Cover for a satellite antenna on the tail of a small drone, 2,000 a year. The antenna receives 1.4 to 1.68 GHz and must be kept from rain, dust and knocks without being screened.

All heights are from the flat top of the antenna's seat. A round spigot, 28.75 mm across and 3 mm high, stands on it. The antenna stands on the spigot: a base disc 26 mm across, then a helix within 12.8 mm of the axis, up to a height of 29 mm. The cover is fitted once and need not come off.

Propeller tips pass 35 mm from the axis. The cover sees full sun and −10 to 45 °C, and carries nothing but its own few grams.

The cover has to let radio waves through and stand in the sun, so it is ASA. Its 1.5 mm wall is under a hundredth of the 180 mm wavelength.

It is a plain cup, 32 mm across and 32 high. The 29 mm bore slips over the 28.75 mm spigot with room for glue, and a 0.4 mm chamfer inside the rim helps it on. Glue suits a cover that never comes off and saves screws near the antenna. Inside it is 30.5 mm high, which leaves 1.5 mm over the helix.

Walls lean 1° inside and out, so the cup draws off its core with an even wall. That takes 0.56 mm off the radius at the top and still leaves over 1 mm beside the helix. The propeller tips stay 19 mm away.

The model, in build123d:

```python
"""Radome."""

from math import radians, tan
from build123d import *

ADD = Mode.ADD
DRAFT = 1
LEAN = tan(radians(DRAFT))
RADOME_D = 32
RADOME_H = 32
RADOME_WALL = 1.5


def outline(points, radius=0):
    """A polygon with rounded corners; a third value gives a corner a radius of its own."""
    with BuildSketch(mode=Mode.PRIVATE) as sketch:
        with BuildLine():
            Polyline([p[:2] for p in points], close=True)
        make_face()
        for x, y, *own in points:
            if r := (own[0] if own else radius):
                fillet(sketch.vertices().sort_by_distance((x, y, 0))[0], r)
    return sketch.sketch


def turned(profile, mode=ADD):
    """Revolves (radius, height) points about z."""
    revolve([face.moved(Plane.XZ.location) for face in outline(profile).faces()], Axis.Z, mode=mode)


r, inner, lean = RADOME_D / 2, RADOME_D / 2 - RADOME_WALL, RADOME_H * LEAN
with BuildPart() as radome:
    turned([(inner + 0.4, 0), (r, 0), (r - lean, RADOME_H, 1), (0, RADOME_H), (0, RADOME_H - RADOME_WALL), (inner - lean, RADOME_H - RADOME_WALL, 0.5), (inner, 0.4)])

result = radome.part
```
